On our glass lifter the head swings 90° left and right on a slewing drive. The ear you are to design joins that drive's output ring to the wrist.

Datum: the swing axis. The ring's face is 156 mm across, with six M12 threads on a 130 mm circle, the first 30° from the line that points away from the wrist. A 20 mm dowel centres it. The wrist has two side plates, 12 mm thick and 74 mm apart inside, whose ends stand 82 mm from the axis. Between them you may reach in as far as 130 mm from the axis. Ahead, the screw heads on the yoke leave a radius of 135 mm.

The drive can put 3.3 kN m through the ear, about the axis. With the axis upright, the head and an 800 kg pane also load the two bearings with about 9 kN along it and 3.1 kN m across it. A second bearing on the same axis, 110 mm further on, must line up. A 12 mm rib, welded to the wrist, ties the ear to that bearing's plate and reaches to 20 mm from the axis. Outdoor use, 150 a year.

All the torque has to cross from a round ring into two narrow side plates, so the root of the ear decides its thickness. The root is 98 mm wide, over both side plates. In 15 mm S355, 3.3 kN m gives 3,300,000 / (15 × 98² / 6) = 137 MPa. The weight alone would bend a bare ear to 9,000 × 82 / (98 × 15² / 6) = 201 MPa, but the rib makes one deep beam of the ear and the second bearing's plate. There the weight adds (3,100,000 + 9,000 × 82) / (110 × 15 × 98) = 24 MPa while the head looks straight ahead. Swung 90°, the head is worse: its 3.1 kN m pushes the two bearings apart sideways, with 3,100,000 / 110 = 28,200 N each, and against that the thin rib is no help. At the root this adds 28,200 × 82 / (15 × 98² / 6) = 96 MPa, and the 9 kN along the axis 9,000 × 82 / (110 × 15 × 98) = 5 MPa. With the torque that is 238 MPa in all, against a yield point of 355.

Round the axis the ear has an 82 mm radius, 4 mm more than the ring it carries. Toward the wrist it narrows to shoulders that stand on the ends of the side plates. A 74 mm tongue goes on between them to 125 mm from the axis. Shoulders and tongue locate the ear for welding and give long seams.

The outline is laser-cut. The six 13.5 mm bolt holes and the 19.97 mm dowel hole are made only after welding, in line with the second bearing. Cut earlier, they would move with the weld and the two bearings would bind. The dowel is a tight fit; the bolts have play.

The model, in FreeCAD:

```python
"""Top ear. Its shoulders stand on the wrist's sides.
The swing axis runs along x, at y = 0 and z = 185; z points away from the wrist, and the drive's ring lies on the face x = 0."""

import math
import FreeCAD as App
import Part
from FreeCAD import Vector

WRIST_T = 12
WRIST_GAP = 74
WRIST_HIGH = 103
SWING_Z = 185
TOP_EAR = (-70, 15)
SWING_DRIVE = dict(ring=78, top=(6, 130, 12))  # top: bolts, circle, thread
DOWEL_SEAT = 19.97
CLEAR = {3: 3.4, 4: 4.5, 5: 5.5, 6: 6.6, 8: 9, 10: 11, 12: 13.5, 20: 22}


def sin(a):
    return math.sin(math.radians(a))


def cos(a):
    return math.cos(math.radians(a))


def polar(r, angle, about=(0, 0)):
    return about[0] + r * cos(angle), about[1] + r * sin(angle)


def heading(a, b):
    return math.degrees(math.atan2(b[1] - a[1], b[0] - a[0]))


def circle_of(count, pcd, start=0):
    return [polar(pcd / 2, start + 360 * k / count) for k in range(count)]


X = Vector(1, 0, 0)


def drive_bolts(drive, face):
    count, pcd, _ = drive[face]
    return circle_of(count, pcd, 180 / count)


def holes(d, points):
    """Holes along x; points give the other two coordinates, in the order y, z."""
    return [Part.makeCylinder(d / 2, TOP_EAR[1] + 2, Vector(-1, y, z), X) for y, z in points]


y, out = WRIST_GAP / 2, WRIST_GAP / 2 + WRIST_T

# The flanks run from the shoulders, tangent to the round about the swing axis
r = SWING_DRIVE["ring"] + 4
shoulder, swing = (out, WRIST_HIGH), (0, SWING_Z)
way = heading(shoulder, swing) - math.degrees(math.asin(r / math.dist(shoulder, swing)))
ty, tz = polar(r, way - 90, swing)

belt = Part.makePolygon([
    Vector(0, -ty, tz),
    Vector(0, -out, WRIST_HIGH),
    Vector(0, -y, WRIST_HIGH),
    Vector(0, -y, 60),
    Vector(0, y, 60),
    Vector(0, y, WRIST_HIGH),
    Vector(0, out, WRIST_HIGH),
    Vector(0, ty, tz),
])
crown = Part.Arc(Vector(0, ty, tz), Vector(0, 0, SWING_Z + r), Vector(0, -ty, tz)).toShape()
plate = Part.Face(Part.Wire(belt.Edges + [crown])).extrude(X * TOP_EAR[1])

plate = plate.cut(
    holes(CLEAR[12], [(b, SWING_Z + a) for a, b in drive_bolts(SWING_DRIVE, "top")])
    + holes(DOWEL_SEAT, [(0, SWING_Z)])
)

result = plate
Part.show(result)
```
